This part braces the end of a steered axle on a 5.8 t field robot. The axle is a 140 mm square tube with 24 mm outer corner radii. A plate 20 mm thick and 200 mm wide closes its end and rises 115 mm above the tube's top.

On the plate's outer face, 75 to 100 mm above the tube's top, a bracket holds the upper steering pivot 115 mm further out. In a hard bump the pivot pushes up with 42 kN. It also pushes inward with 33 kN, 57 mm above the tube's top. The brace stands on the tube, behind the end plate, and two share the load at each end, centred 40 mm to either side of the tube's middle. The company needs 400 a year.

Without a brace, the end plate must bend at the tube's top. The upward force gives 42 kN × 125 mm and the inward force 33 kN × 57 mm, together 7.1 kN m. A section 200 mm wide and 20 mm thick would reach about 535 MPa and yield.

A pair of 12 mm triangular plates behind it makes a much deeper section. With 90 mm of foot, the stress there falls to about 110 MPa. It peaks near 220 MPa just under the bracket, where the brace is shallower. Each plate rises 110 mm, so it backs the end plate over the full height of the pivot bracket.

S355 matches the tube and plate it is welded to, and laser cutting gives the finished outline. The inner corner is clipped by 8 mm to pass over the weld between tube and end plate. The tips end in blunt 12 mm edges, which a weld can run around. At 12 mm thick, the plate fits on the tube's flat, which ends 46 mm from its middle.

The model, in FreeCAD:

```python
"""Web gusset."""

import FreeCAD as App
import Part
from FreeCAD import Vector

GUSSET_T = 12

points = [(0, 8), (0, 110), (-12, 110), (-90, 12), (-90, 0), (-8, 0)]
outline = Part.makePolygon([Vector(x, -GUSSET_T / 2, z) for x, z in points + points[:1]])

result = Part.Face(outline).extrude(Vector(0, GUSSET_T, 0))
Part.show(result)
```
